- Function: the rear wall of a small switch box on a vacuum pump. It also carries the box's cable gland.
- Behind it is a flat copper strap, 28 mm wide. The thermal switch sits in front and must sense the strap's heat through this part: about 125 °C in service, trip at 149 °C.
- Datum: the switch's centre, on this part's front face.
- Into the strap go two M4 posts, 20 mm above and below centre, and two M3 switch screws, 12 mm above and below.
- Cover: 61 mm wide, 74 mm high, fixed to the posts, its rim 0.3 mm in front of the datum face. Its right side wall has its inner face 29.5 mm from centre, with an open notch for the gland.
- Gland: M12 thread, pointing right, 18 mm below centre and 11 mm forward. It must stay in place when the cover comes off.
- Make 300 a year.

The switch reads the strap through this sheet, so the sheet must be thin and conduct well. I take 1 mm aluminium, laser-cut and bent once. The posts and switch screws clamp it flat to the strap through 4.5 and 3.4 mm holes.

The plate is 64 × 77 mm, 1.5 mm beyond the cover all round except beside the gland, so it still backs the rim if the cover sits slightly off.

If the gland sat in the cover, the cover would hang on the cable whenever it was opened. Instead a tab bends forward from the plate, with a 12.3 mm hole for the gland. Its outer face is 29.2 mm from centre, so the cover slides over it with 0.3 mm to spare.

The tab is 22 mm wide, which leaves nearly 5 mm beside the hole. Slots 1.5 mm wide on both sides of its root let it bend without tearing the plate. The inside bend radius is 1 mm.

The model, in build123d:

```python
"""Box back. The origin is at the switch's centre on the rear face, 1 mm behind the brief's datum; x points right, y up, z forward."""

from build123d import *

CLEAR = {3: 3.4, 4: 4.5, 5: 5.5, 6: 6.4, 10: 11}  # clearance holes
ENTRY_HOLE = 12.3
ENTRY_RIM = 10
BOX_ENTRY_Y, BOX_ENTRY_UP, BOX_TAB_W, BOX_RELIEF = -18, 11, 22, 1.5
BOX_W = 61
BOX_H = 74
BOX_T = 1
BOX_POSTS = (-20, 20)
BACK_RIM = 1.5
BACK_CORNER = 3
BOX_GAP = 0.3  # the cover sits on its posts, clear of the back and its tab
BOX_TAB_X = BOX_W / 2 - BOX_T - BOX_GAP
SWITCH_SCREWS = (-12, 12)
X = Vector(1, 0, 0)


def sheet_section(profile, thickness, corner):
    """Sheet of even thickness on the right of a profile with round corners."""
    with BuildSketch(Plane.XZ) as section:
        with BuildLine():
            FilletPolyline(*profile, radius=corner)
            offset(amount=thickness, side=Side.RIGHT)
        make_face()
    return section.sketch


def box_back_face():
    """The flat of the back, up to the bend of its tab."""
    with BuildSketch() as face:
        RectangleRounded(BOX_W + 2 * BACK_RIM, BOX_H + 2 * BACK_RIM, BACK_CORNER)
        for d, places in ((4, BOX_POSTS), (3, SWITCH_SCREWS)):
            with Locations([(0, y) for y in places]):
                Circle(CLEAR[d] / 2, mode=Mode.SUBTRACT)
        with Locations((BOX_TAB_X - 2 * BOX_T - BOX_RELIEF, BOX_ENTRY_Y)):
            Rectangle(BOX_W, BOX_TAB_W + 2 * BOX_RELIEF, align=(Align.MIN, Align.CENTER), mode=Mode.SUBTRACT)
            Rectangle(BOX_RELIEF, BOX_TAB_W, align=(Align.MIN, Align.CENTER))
    return face.sketch


x = BOX_TAB_X - BOX_T
tab = sheet_section([(x - BOX_T - BOX_RELIEF, BOX_T), (x, BOX_T), (x, BOX_T + BOX_ENTRY_UP + ENTRY_RIM)], BOX_T, BOX_T)
with BuildPart() as back:
    extrude(box_back_face(), BOX_T)
    extrude(Pos(0, BOX_ENTRY_Y) * tab, BOX_TAB_W / 2, both=True)
    with Locations(Plane((x, BOX_ENTRY_Y, BOX_T + BOX_ENTRY_UP), z_dir=X)):
        Hole(ENTRY_HOLE / 2)

result = back.part
```
